An operator's console on a cabinet roof needs its upper front, top and back closed over the wiring. Take the console's lower front edge, on the roof, as datum. The button desk below this part ends 75 mm behind it and 151 mm up. From there a 0.8 kg teach pendant, 264 × 190 × 32 mm, leans back in a cradle at 64° to the roof. The console's side plates have their inner faces 276 mm apart. A wiring opening and its screws in the roof reach 164 mm behind the datum and must stay covered. Water from daily wiping should run off. Yearly need: 150.

I fold one strip of 2 mm 304 into three faces, so there is no seam across the top where water could enter. It is cut by laser and needs only two bends, both with a 3 mm inner radius.

The front face rises 115 mm along the 64° slope from the desk's edge. It backs the lower part of the pendant and gives the cradle a flat face to be welded to. That brings the top's front edge to 151 + 115 × sin 64° = 254 mm. The top runs back 72 mm, and the back drops straight to the cabinet's roof, 197 mm behind the datum and so 33 mm beyond the last screws.

The strip is 276 mm wide and fits between the side plates. They close its open ends and stiffen it, so it has no side flanges. It has no holes either, which leaves the wiring covered from above.

The top falls 3° to the back, which is 72 × tan 3° = 3.8 mm, because a level one would hold the water from wiping. The bends turn 64 + 3 = 67° at the front and 90 − 3 = 87° at the back, so the back stands upright. I ask the side plates' designer to let their upper edges fall by the same 3.8 mm from front to back, so that they stay flush with the top.

The model, in FreeCAD:

```python
"""Console hood, drawn upside down: x points down the sloping top to the console's back, and z square to the top into the console. The origin is the middle of the top's outer face, 161 mm behind the console's lower front edge and 253 mm above the roof."""

import math
import FreeCAD as App
import Part
from FreeCAD import Vector


class CABINET:
    """The cabinet's sheet: its thickness and the inner radius of its bends."""

    t, r = 2, 3


class CONSOLE:
    """The console's sizes; roof_fall is the angle at which its top falls to the back."""

    x1, half, front = 886, 140, 55
    desk, desk_angle = 122, 52
    rest, rest_angle = 115, 64
    roof, roof_fall = 72, 3


def polar(r, angle):
    return Vector(r * math.cos(math.radians(angle)), r * math.sin(math.radians(angle)), 0)


class SheetForm:
    """A folded sheet whose outer face, length x width, lies on z = 0. Its sides east, north, west and south may each fold up a flange (angle, outside length), span wide if given."""

    def __init__(self, length, width, t, r, span=None, **sides):
        self.length, self.width, self.t, self.r, self.span = length, width, t, r, span
        self.sides = {{"east": 0, "north": 90, "west": 180, "south": 270}[k]: flange for k, flange in sides.items()}


def setback(form, angle):
    return (form.r + form.t) * math.tan(math.radians(angle / 2))


def flat_reach(form, side):
    """From the middle of the face to where it ends, or begins to bend, on that side."""
    return (form.width if side % 180 else form.length) / 2 - setback(form, form.sides.get(side % 360, (0, 0))[0])


def flange_span(form, side):
    """A flange stops one thickness short of a neighbouring bend."""
    if form.span:
        return [-form.span / 2, form.span / 2]
    return [way * (flat_reach(form, side + 90 * way) - form.t * ((side + 90 * way) % 360 in form.sides)) for way in (-1, 1)]


DESK_FOOT = Vector(CONSOLE.x1, CONSOLE.front, 0)
DESK_HEAD = DESK_FOOT + polar(CONSOLE.desk, 180 - CONSOLE.desk_angle)
REST_HEAD = DESK_HEAD + polar(CONSOLE.rest, 180 - CONSOLE.rest_angle)
ROOF_DROP = CONSOLE.roof * math.tan(math.radians(CONSOLE.roof_fall))  # the top falls so far to the back, so that water runs off
CONSOLE_HOOD = SheetForm(math.hypot(CONSOLE.roof, ROOF_DROP), 2 * (CONSOLE.half - CABINET.t), CABINET.t, CABINET.r,
                         east=(90 - CONSOLE.roof_fall, REST_HEAD.y - ROOF_DROP), west=(CONSOLE.rest_angle + CONSOLE.roof_fall, CONSOLE.rest))
form = CONSOLE_HOOD

east, north, west, south = (flat_reach(form, side) for side in (0, 90, 180, 270))
sheet = Part.makeBox(east + west, north + south, form.t, Vector(-west, -south, 0))

for side, (angle, length) in form.sides.items():
    low, high = flange_span(form, side)
    centre = Vector(flat_reach(form, side), form.r + form.t, -high)
    outer = [centre + polar(form.r + form.t, a - 90) for a in (0, angle / 2, angle)]
    inner = [centre + polar(form.r, a - 90) for a in (0, angle / 2, angle)]
    straight = polar(length - setback(form, angle), angle)
    profile = Part.Wire([
        Part.Arc(*outer).toShape(),
        Part.LineSegment(outer[2], outer[2] + straight).toShape(),
        Part.LineSegment(outer[2] + straight, inner[2] + straight).toShape(),
        Part.LineSegment(inner[2] + straight, inner[2]).toShape(),
        Part.Arc(inner[2], inner[1], inner[0]).toShape(),
        Part.LineSegment(inner[0], outer[0]).toShape(),
    ])
    flange = Part.Face(profile).extrude(Vector(0, 0, high - low))
    turn = App.Rotation(Vector(0, 0, 1), side) * App.Rotation(Vector(1, 0, 0), 90)
    flange.Placement = App.Placement(Vector(0, 0, 0), turn)
    sheet = sheet.fuse(flange)

result = sheet.removeSplitter()
Part.show(result)
```
